- Guides the sliding stem of a suction pad through a hollow arm on a glass lifter.
- Arm: steel tube, 41.3 mm square, with 29 mm holes in line through two opposite walls.
- Stem: 19.7 mm in diameter, sliding by 12 mm.
- Coil springs of 28 mm outside diameter press on both ends of the guide.
- The same stems and springs also serve in seats that are 50.8 mm deep, and should be interchangeable.
- Load: 0.98 kN across the stem, 82 mm from the arm's middle.
- Rain and dirt.
- 160 a year.

Interchangeable stems settle the length. The bush is 50.8 mm long, as deep as the other seats, so it stands 4.8 mm proud of the arm on each side, and every stem and spring fits everywhere.

The long guide also helps with the load. The stem tips with 0.98 kN × 82 mm = 80 N·m, which over 50.8 mm becomes about 1.6 kN at each end, plus half the direct load at the nearer one, 2.1 kN in all. The tube walls alone, 3.4 mm thick and drilled to 20 mm, could guide the stem too: over 41.3 mm the nearer one would take 2.4 kN, or 36 N/mm² on 19.7 × 3.4 mm. It is the depth that calls for a bush.

It is turned from S355 bar, which welds to the arm. The outside is 28.95 mm for the 29 mm holes. The bore is 20 mm, loose enough for a dirty stem to slide. The end faces are about 28.3 mm across, so the springs sit fully on them.

The model, in build123d:

```python
"""Arm bush."""

from build123d import *

STEM_HOLE = 20
SOCKET = 50.8
ARM_BUSH_D = 29
CUT = Mode.SUBTRACT


def pilot(d):
    return round(round(2 * d) / 2 - (0.5 if d > 13 else 0.2), 1)


def spin(profile, plane=Plane.XY, mode=Mode.ADD):
    """Revolves (diameter, z) corners about the plane's normal."""
    with BuildSketch(Plane(plane.origin, plane.x_dir, -plane.y_dir), mode=Mode.PRIVATE) as section:
        Polygon(*[(d / 2, z) for d, z in profile], align=None)
    revolve(section.sketch, Axis(plane.origin, plane.z_dir), mode=mode)


def drill(holes):
    for hole in holes:
        mouth = [(hole.d, 0)]
        if hole.tap:
            mouth = [(hole.d, hole.tap_depth), (hole.tap, hole.tap_depth), (hole.tap, 0)]
        if hole.sink:
            mouth = [(hole.d, (hole.sink - hole.d) / 2), (hole.sink, 0)]
        d = pilot(hole.d) if hole.ream else hole.d
        if hole.ream:
            mouth = [(hole.d, hole.depth), *mouth]
        spin([(0, 0), (0, hole.depth + 0.3 * d), (d, hole.depth), *mouth], Plane(hole.at, z_dir=hole.along), CUT)


def ring_profile(outer, inner, length, edge=0.5):
    return [(inner + 2 * edge, 0), (outer - 2 * edge, 0), (outer, edge), (outer, length - edge), (outer - 2 * edge, length), (inner + 2 * edge, length), (inner, length - edge), (inner, edge)]


ARM_BUSH_PROFILE = ring_profile(ARM_BUSH_D - 0.05, STEM_HOLE, SOCKET, 0.3)
profile = ARM_BUSH_PROFILE
holes = ()

with BuildPart() as part:
    spin(profile)
    drill(holes)

result = part.part
```
